Between the pulleys of a small crawler's track, wheels press the belt's lower run on the wall, and 240 of them are needed each year. The belt is 50 mm wide, with teeth 2.5 mm high whose flat tips, 3.5 mm long, pass 19.5 mm below the wheel's axis; in its middle a guide rib 8 mm wide stands 2.5 mm higher than the tips. The wheel turns on two 688 bearings (8 × 16 × 5), which sit from 10 to 15 mm on either side of the belt's middle, with a sleeve of up to 13.6 mm diameter between their inner rings; a shoulder on the axle and a spacer hold these rings from outside. A weld bead can put 450 N on one wheel; it runs at up to 200 mm/s in water and grit.

The axis height fixes the diameter at 39 mm, and the bearings' outer faces fix the width at 30 mm. The wheel is turned from HDPE rod in two chuckings; it needs no lubricant on the belt and doesn't corrode.

A groove in the middle, 9 mm wide and 3 mm deep, clears the rib by 0.5 mm all round and keeps the belt from wandering. That leaves 19.4 mm of tread between the chamfers. When a single tooth carries 450 N, the pressure is 450/(19.4 × 3.5) = 6.6 MPa, which HDPE bears for the moment of crossing a bead.

The bearings are pressed into 15.91 mm seats from both ends, up to shoulders 20 mm apart. Between these the bore is 14 mm, so the sleeve turns free by 0.2 mm a side. Chamfers at the mouths lead the bearings in, and those at the rims keep the wheel's outer edges from cutting into the belt. The groove's two edges too bear on the teeth, and meet the rib when the belt is pushed sideways. Left sharp, they would cut into both, so they are broken by 0.3 mm.

CAD program (build123d, mm):

```python
"""Road wheel."""

from build123d import *

def drill(*patterns):
    for h in patterns:
        with Locations(*[Plane(p, z_dir=h.along) for p in h.at]):
            deep = dict(align=(Align.CENTER, Align.CENTER, Align.MIN), mode=Mode.SUBTRACT)
            Cylinder(h.d / 2, h.thread or h.depth, **deep)
            if 0 < h.thread < h.depth:
                Cylinder((h.d - h.pitch) / 2, h.depth, **deep)
            if h.sink:
                Cone(h.sink / 2, h.d / 2, (h.sink - h.d) / 2, **deep)


def turned(*outline, mode=Mode.ADD):
    """A body of revolution about z from (diameter, z) corners."""
    revolve(Plane.XZ * shape(*[(d / 2, z) for d, z in outline]), Axis.Z, mode=mode)


def shape(*outline):
    """A polygon whose corners are (x, y) or (x, y, radius)."""
    with BuildSketch(mode=Mode.PRIVATE) as s:
        Polygon(*[p[:2] for p in outline], align=None)
        for x, y, r in (p for p in outline if len(p) == 3):
            fillet(s.vertices().sort_by_distance((x, y, 0))[0], r)
    return s.sketch


WHEEL_D = 39
GROOVE_HALF = 4.5


def ring_of(outside, inside, *holes):
    """A turned piece from its two profiles, both in rising z."""
    with BuildPart() as p:
        turned(*outside, *reversed(inside or [(0, outside[0][1]), (0, outside[-1][1])]))
        drill(*holes)
    return p.part


WHEEL_OUTSIDE = [(WHEEL_D - 1, -15), (WHEEL_D, -14.5), (WHEEL_D, -GROOVE_HALF - 0.3), (WHEEL_D - 0.6, -GROOVE_HALF), (33, -GROOVE_HALF), (33, GROOVE_HALF), (WHEEL_D - 0.6, GROOVE_HALF), (WHEEL_D, GROOVE_HALF + 0.3), (WHEEL_D, 14.5), (WHEEL_D - 1, 15)]
WHEEL_BORE = [(16.8, -15), (15.91, -14.6), (15.91, -10), (14, -10), (14, 10), (15.91, 10), (15.91, 14.6), (16.8, 15)]  # two 688, which axle and spacer keep in

result = ring_of(WHEEL_OUTSIDE, WHEEL_BORE)
```
